Please design the lid of the connector box behind a floor-mounted robot's base. It keeps dripping coolant and swarf off the cables and the backs of the connectors.

Datum: x forward from the robot's turning axis, y across, z up from the floor plate. The box's top edge is at z = 194. Its sides stand at y = ±248 from x = −596 to −438, then run in at 45° to ±190 at x = −380, where the base casting takes over at the same height. M6 threads wait at (−346, ±160) in the casting and (−577, ±180) in the box's rim. Connectors stick out 30 mm behind the rear panel at x = −596; they and the panel's screws reach up to z = 172.

A pin on the turning frame sweeps a radius of 295 and hangs down to z = 202. Fitters take the lid off to reach the cables. We need 1,000 a year.

This is a drip cover with no load, so 2 mm DC01 sheet does it: laser cut, bent once and powder coated.

The plate lies flat on the box's edge and follows its plan, with 8 mm of overhang at each straight side, and over 5 mm at the slanted walls, so that drips fall clear of the walls. At the front it narrows at 45° with the box and ends at x = −330, 35 mm outside the sweep of the pin.

At the rear it runs on to x = −615 and turns down. The lip's inner face hangs 17 mm behind the panel, so coolant drips off away from the joint. It ends at z = 178, 6 mm above the highest screw heads. The bend also stiffens the 512 mm wide rear edge.

Four plain 6.6 mm holes take M6 screws from above.

The part in OpenSCAD (millimetres):

```openscad
// Box lid.

$fn = 96;

CLEARANCE = 6.6;  // M6
SHEET = 2;

PORCH_X = -380;
PORCH_TOP = 194;
BOX_KNEE = -438;
LID_REAR = -614;
LID_FRONT = -330;
LID_Y = 256;
LID_DROP = 16;
LID_SCREWS = [[-346, 160], [-577, 180]];

MID = SHEET / 2;
EPS = 0.1;

function arc(centre, r, from, to, steps = 24) =
    [for (i = [0:steps]) let (a = from + (to - from) * i / steps)
        centre + r * [cos(a), sin(a)]];

// The sheet from the side (x, z): flat roof, bend and rear flange.
module fold_section() {
    bend = [LID_REAR + MID + SHEET, PORCH_TOP - SHEET];
    polygon(concat(
        [[LID_FRONT, PORCH_TOP + SHEET]],
        arc(bend, 2 * SHEET, 90, 180),
        [[LID_REAR - MID, PORCH_TOP - LID_DROP],
         [LID_REAR + MID, PORCH_TOP - LID_DROP]],
        arc(bend, SHEET, 180, 90),
        [[LID_FRONT, PORCH_TOP]]
    ));
}

// The box from above: its sides run in to the porch at 45 degrees.
module box_plan(half, rear, front) {
    porch_half = half + BOX_KNEE - PORCH_X;
    polygon([
        [rear, -half], [BOX_KNEE, -half], [PORCH_X, -porch_half], [front, -porch_half],
        [front, porch_half], [PORCH_X, porch_half], [BOX_KNEE, half], [rear, half]
    ]);
}

difference() {
    intersection() {
        rotate([90, 0, 0])
            linear_extrude(2 * (LID_Y + EPS), center = true)
                fold_section();
        linear_extrude(300)
            box_plan(LID_Y, LID_REAR - 10, LID_FRONT + 10);
    }
    for (p = LID_SCREWS, side = [-1, 1])
        translate([p[0], side * p[1], PORCH_TOP - EPS])
            cylinder(d = CLEARANCE, h = SHEET + 2 * EPS);
}
```
